The end carriage of a storage crane is a welded I-beam that carries about 29 kN m of bending between its wheels, and more when the crane hits its end buffers, indoors. In its low middle part a 15 mm web stands 290 mm high between flanges 200 mm wide; at mid-length, and 672.5 mm either side of it, the web needs support on both faces, and at the outer two places the upper flange steps up by 145 mm through a 15 mm upright plate. The web is already welded to the lower flange when this part goes in, the upper flange follows afterwards, and 120 are needed a year.

The part has to hold web and flanges square and, at the steps, carry on the line of the upright plate. I cut it from 15 mm S355, as thick as that plate, so the force passes straight down without an offset. It is 290 mm high and 92.5 mm wide, which fills the space from the web's face to the flange edge. At about six times its thickness, that outstand won't buckle.

The lower inner corner is cut off by 15 mm to clear the finished weld between web and lower flange. The upper inner corner stays square: the upper flange comes later, and its weld simply stops at each stiffener. There are no holes or machined faces, so laser cutting finishes the blank. It is welded in and painted with the carriage.

The part in FreeCAD (millimetres):

```python
"""Short stiffener."""

import FreeCAD as App
import Part
from FreeCAD import Vector

RIB = 15
CARRIAGE_W = 200
CARRIAGE_Z = 215
CARRIAGE_LOW = 505
STIFFENER_W = (CARRIAGE_W - RIB) / 2


def plate(outline, thick):
    """A profile-cut plate about z = 0."""
    points = [Vector(x, y, -thick / 2) for x, y in outline]
    profile = Part.Face(Part.makePolygon(points + points[:1]))
    return profile.extrude(Vector(0, 0, thick))


height = CARRIAGE_LOW - CARRIAGE_Z
result = plate([(15, 0), (STIFFENER_W, 0), (STIFFENER_W, height), (0, height), (0, 15)], RIB)
Part.show(result)
```
